- Body of a 1.8 kW servo motor: holds the stator, joins two end shields and takes away the heat. Datum: front end face.
- Stator: 120.2 mm outside, from 15 to 87 mm. A 4.1 mm notch along its top has its floor at radius 56.8. It must hold 28.75 N m up to 110 °C.
- Shields: at 0 and 112 mm. Spigots 119.92 (front) and 117.92 mm (rear), 4 mm long, each with a 1.5 mm O-ring at its root.
- Four M6 screws run from shield to shield at (36.5, 58.5) from the axis and every 90° on.
- M8 mounting screws with 13 mm heads pass the corners at ±51.3 mm. Stay inside a 130 mm square.
- On top: a connector block with M3 screws on a 29.4 mm square centred at 89.5 mm. It is earthed through 5 mm collars.
- A 16.4 x 5.5 mm plug must pass inside, behind winding resin that ends at 96.6 mm.
- An M4 earth screw. 30,000 a year.

One section runs the whole length, so the housing is extruded in 6063 and sawn to 112 mm. It needs no draft, which would eat the room beside the M8 heads. The round body is 128.6 mm, and eight hollow ribs reach the 130 mm square but leave its corners open. Four of the ribs take the M6 screws in 6.6 mm holes.

The bore is 120 mm, 0.2 mm under the stator, so the housing is shrunk on hot. Aluminium outgrows iron by 0.00137 mm/K here, which leaves 0.08 mm at 110 °C. A 1 mm step at 87 mm stops the stack. A hole for a 4 mm dowel lies over the notch, so the stack cannot turn even if the fit slackens.

The lead slot is 20 x 8 mm and starts at 98 mm, behind the resin. Recesses 5.2 mm wide and 0.4 mm deep locate the block's collars and stay bare of paint for the earth. The M4 earth screw has no recess, and paint under its lug would part the earth from the housing: a spot 10 mm wide round its hole is therefore masked too before the housing is painted, 1 mm more all round than the 8 mm lug. Both mouths are stepped for the O-rings.

CAD program (CadQuery, mm):

```python
"""Housing. Its front end face lies at z = 0 and its rear one at z = -112; +y is the top. Stations (..._AT) count from the motor's mounting face, 18 mm ahead of the front end face."""

import math
import cadquery as cq

FRAME = 130
BODY_D = 128.6
RIB_IN, RIB_OUT, RIB_R = 31, 43, 1  # the flanks of the eight ribs, from the middle
PAD_W = 51
TIE_X = 36.5
TIE_Y = 58.5
TIE_HOLE = 6.6
STOCK = 0.5  # on faces that are machined
CORD_SEAT_W = 2
CORD_SEAT_H = 1.2
FRONT_T = 18
HOUSING_AT, HOUSING_L = -FRONT_T, 112
STATOR_BORE, REAR_BORE = 120, 118
LEAD_SLOT_W, LEAD_SLOT_L, LEAD_SLOT_R, LEAD_SLOT_AT = 20, 8, 3, -120  # it lies behind the resin's level and lets the power plug through
EARTH_X, EARTH_AT = -6, -97.5  # a spot 10 mm wide round this hole is masked before painting, for the earth lug
STOP_SEAT_D, STOP_SEAT_DEPTH = 5.2, 0.4  # bare seats that locate and earth the connector block
LOCK_PIN_D = 4
LOCK_PIN_FIT = 0.02
SHELL_HOLES = 29.4
POWER_AT = -107.5
SHEET, SHEETS, STACK_AT = 0.5, 144, -33
STACK = SHEET * SHEETS


def polar(radius, angle):
    return radius * math.cos(math.radians(angle)), radius * math.sin(math.radians(angle))


def swung(point, angle):
    c, s = polar(1, angle)
    return point[0] * c - point[1] * s, point[0] * s + point[1] * c


def bore(profile):
    """The room inside a turned profile."""
    points = [(0, profile[0][1]), *profile, (0, profile[-1][1])]
    return cq.Workplane("XZ").polyline(points).close().revolve(360, (0, 0), (0, 1))


TIE_HOLES = [swung((TIE_X, TIE_Y), 90 * k) for k in range(4)]
SPARE_HOLES = [swung((-TIE_X, TIE_Y), 90 * k) for k in range(4)]
SHELL_SCREWS = [swung((SHELL_HOLES / 2, SHELL_HOLES / 2), 90 * k) for k in range(4)]


def frame_outline():
    """The round body with its ribs and the pad on top."""
    rib_mid = (RIB_IN + RIB_OUT) / 2
    return (
        cq.Sketch()
        .circle(BODY_D / 2)
        .push([(-rib_mid, 0), (rib_mid, 0)])
        .rect(RIB_OUT - RIB_IN, FRAME)
        .push([(0, -rib_mid), (0, rib_mid)])
        .rect(FRAME, RIB_OUT - RIB_IN)
        .push([(0, FRAME / 4)])
        .rect(PAD_W, FRAME / 2)
        .reset()
        .clean()
        .vertices()
        .fillet(RIB_R)
        .reset()
    )


def cord_seat(d, face, way):
    """The mouth of a bore that takes a spigot with an O-ring at its root; way is the direction into the bore."""
    return [(d / 2 + CORD_SEAT_W, face), (d / 2 + CORD_SEAT_W, face + way * CORD_SEAT_H), (d / 2 + 0.3, face + way * CORD_SEAT_H), (d / 2, face + way * (CORD_SEAT_H + 0.3))]


STACK_STOP = STACK_AT - STACK - HOUSING_AT
HOUSING_FRONT = [*cord_seat(STATOR_BORE, 0, -1), (STATOR_BORE / 2, STACK_STOP), (REAR_BORE / 2, STACK_STOP)]
HOUSING_REAR = cord_seat(REAR_BORE, -HOUSING_L, 1)


def housing_profile():
    """The extruded section: every rib is hollow."""
    return (
        frame_outline()
        .circle(REAR_BORE / 2 - STOCK, mode="s")
        .push(TIE_HOLES + SPARE_HOLES)
        .circle(TIE_HOLE / 2, mode="s")
        .reset()
    )


pad = cq.Plane(origin=(0, FRAME / 2, -HOUSING_AT), xDir=(1, 0, 0), normal=(0, 1, 0))  # its y runs rearward from the mounting face
wall = FRAME / 2 - REAR_BORE / 2 + 5
lead_slot = cq.Sketch().rect(LEAD_SLOT_W, LEAD_SLOT_L).vertices().fillet(LEAD_SLOT_R).reset()

housing = (
    cq.Workplane("XY")
    .placeSketch(housing_profile())
    .extrude(-HOUSING_L)
    .cut(bore(HOUSING_FRONT + HOUSING_REAR[::-1]))
)
housing = (
    housing.copyWorkplane(cq.Workplane(pad))
    .pushPoints([(0, -LEAD_SLOT_AT)])
    .placeSketch(lead_slot)
    .cutBlind(-wall)
    .pushPoints([(EARTH_X, -EARTH_AT)])
    .hole(4, wall)
    .pushPoints([(0, -EARTH_AT)])
    .hole(LOCK_PIN_D - LOCK_PIN_FIT, wall)
    .pushPoints([(x, y - POWER_AT) for x, y in SHELL_SCREWS])
    .cboreHole(3, STOP_SEAT_D, STOP_SEAT_DEPTH, wall)
)

result = housing
```
